Three of these cut the grass in every robotic mower, so first fitting alone takes 60,000 a year, and owners buy more as they wear. Each swings freely on a shoulder screw 6.7 mm across and 1.4 mm long, 87.5 mm from a spindle that turns at 3,000 rpm either way. The disc above ends at 97 mm radius and guard teeth begin at 119 mm. The cut must be at least 200 mm across, close to the ground, in wet grass with stones.

A part that is thrown away after some weeks has to be cheap, sharp and rustproof. I blank it from 1 mm strip of stainless 420, which hardens to about 52 HRC, and grind the edges afterwards.

It is 36 × 18 mm with a 7 mm hole set 9 mm from one end, so it reaches 27 mm from the pivot. That gives a 229 mm cut and leaves about 4 mm to the guard teeth. The hole has 0.3 mm of play on the shoulder, and the 1 mm thickness 0.4 mm, so the blade can fold back when it hits a stone.

Both long edges are ground at 20°, and each leads in one direction of rotation, which doubles the life. Both bevels are on the same face, which puts the edges on the other.

The blade weighs about 4 g and pulls with some 38 N, under 5 MPa beside the hole.

CAD program (CadQuery, mm):

```python
"""Blade. About its pivot; both long edges cut."""

from math import radians, tan
import cadquery as cq

BLADE = (36, 18, 1)
BLADE_HOLE = 7
BLADE_BEVEL = 20

length, width, t = BLADE
bevel = t / tan(radians(BLADE_BEVEL))

section = (
    cq.Workplane("YZ")
    .polyline([(-width / 2, 0), (width / 2, 0), (width / 2 - bevel, t), (bevel - width / 2, t)])
    .close()
    .extrude(length, both=True)
)

blade = (
    cq.Workplane("XY")
    .moveTo(length / 2 - width / 2, 0)
    .rect(length, width)
    .extrude(t)
    .edges("|Z")
    .fillet(1)
    .faces("<Z")
    .workplane(origin=(0, 0, 0))
    .hole(BLADE_HOLE)
    .intersect(section)
)

result = blade
```
